This is the middle one of three shafts that run inside one another down a robot's forearm. Distances start at the point where its bevel gear's axis meets the next shaft's.

It carries a bevel gear from 50 to 77 mm, shims to 80 and a ball bearing 40 × 68 × 15 from 80 to 95 mm, which must hold it both ways. At the other end sits a spur gear from 1,212 to 1,239 mm. The bevel gear's bore is 40 mm; the spur gear's is 40.05 mm, as it slides on by hand and is bonded with retaining compound. Both have two opposite keyways for keys 12 × 6 × 20 mm.

Inside it turns a 20 mm shaft, on needle bearings of 26 mm outside diameter and 20 mm length, one at each end. Outside it lies a tube of 46 mm bore, whose needles run directly on this shaft from 1,190 to 1,210 mm.

Peak torque is 202 N m. Top speed is about 1,600 rpm, reached only at part load. Make 150 a year.

With a shaft inside and needles outside, this has to be a tube that is also a bearing race. Drawn 100Cr6 tube suits both. The keyseats are milled, the journal under the outer needles is induction-hardened, and the outside is ground to 40.012 mm.

It runs from 50 to 1,239 mm. The 25 mm bore leaves 2.5 mm round the inner shaft and opens to 26 mm for 21 mm at each end, where the needle bearings press in. A circlip groove at 95 mm holds the ball bearing against the shims and the bevel gear.

The keyseats are only 3.9 mm deep, because at the ends just 3.1 mm of wall stays under them. Pairs of low keys make up for the depth. Counting only the ring inside the keyseats, 202 N m gives 54 MPa. Over its length the tube twists by 0.8°.

The model, in CadQuery:

```python
"""A5 shaft."""

import cadquery as cq

FOREARM = 1420
SEAT_FIT = 0.012
KEY_WIDE, KEY_HIGH, KEY_LONG, KEY_SUNK = 12, 6, 20, 3.9
B6008 = (40, 68, 15)
HK2020 = (20, 26, 20)
SHIM = 1  # stocked in steps of 0.05, and chosen to the measured gap
MOTOR_SHOULDER = 22
MODULE = 2.5
GEAR_W = 22
GEAR_STEP = 28
TRANSFER_Z = 40
IDLER_Z = 92
MESH = [MOTOR_SHOULDER + 1 + k * GEAR_STEP for k in range(3)]  # from a motor's flange to the three planes of gears
IDLER_X = MODULE * (TRANSFER_Z + IDLER_Z) / 2
CROSS_X = 2 * IDLER_X
MITRE_FRONT, MITRE_BACK = 50, 77  # front and back from the apex
LARGE_SEAT = MITRE_BACK + 3 * SHIM
CLIP_GROOVE, CLIP_WIDE = 37.5, 1.85  # DIN 471 on a shaft
MIDDLE_TUBE = 40
TUBE_BORE = 25
PLATE_T = 20
FORE_REAR = 180

TRIO_X = FORE_REAR + PLATE_T
TRIO_Z = FOREARM + TRIO_X - CROSS_X
LARGE_KEY_Z = (MITRE_FRONT + MITRE_BACK) / 2

start = MITRE_FRONT
end = TRIO_Z - MESH[1]
r = (MIDDLE_TUBE + SEAT_FIT) / 2

# the tube, with a ground bore for a needle bearing at each end
part = (
    cq.Workplane("XY", origin=(0, 0, start))
    .circle(r)
    .extrude(end - start)
    .faces("<Z or >Z")
    .edges()
    .chamfer(0.4)
    .faces(">Z")
    .workplane()
    .cboreHole(TUBE_BORE, HK2020[1], HK2020[2] + 1)
    .faces("<Z")
    .workplane()
    .hole(HK2020[1], HK2020[2] + 1)
)

# the clip's groove, behind the bearing
groove = (
    cq.Workplane("XY", origin=(0, 0, LARGE_SEAT + B6008[2]))
    .circle((MIDDLE_TUBE + 1) / 2)
    .circle(CLIP_GROOVE / 2)
    .extrude(CLIP_WIDE)
)
part = part.cut(groove)

# pairs of keyseats, with round ends beyond the square keys
for side in (1, -1):
    floor = cq.Plane((side * (MIDDLE_TUBE / 2 - KEY_SUNK), 0, 0), (0, 0, 1), (side, 0, 0))
    keyseats = (
        cq.Workplane(floor)
        .pushPoints([(LARGE_KEY_Z, 0), (end - GEAR_W / 2, 0)])
        .slot2D(KEY_LONG + KEY_WIDE, KEY_WIDE)
        .extrude(KEY_HIGH)
    )
    part = part.cut(keyseats)

result = part
```
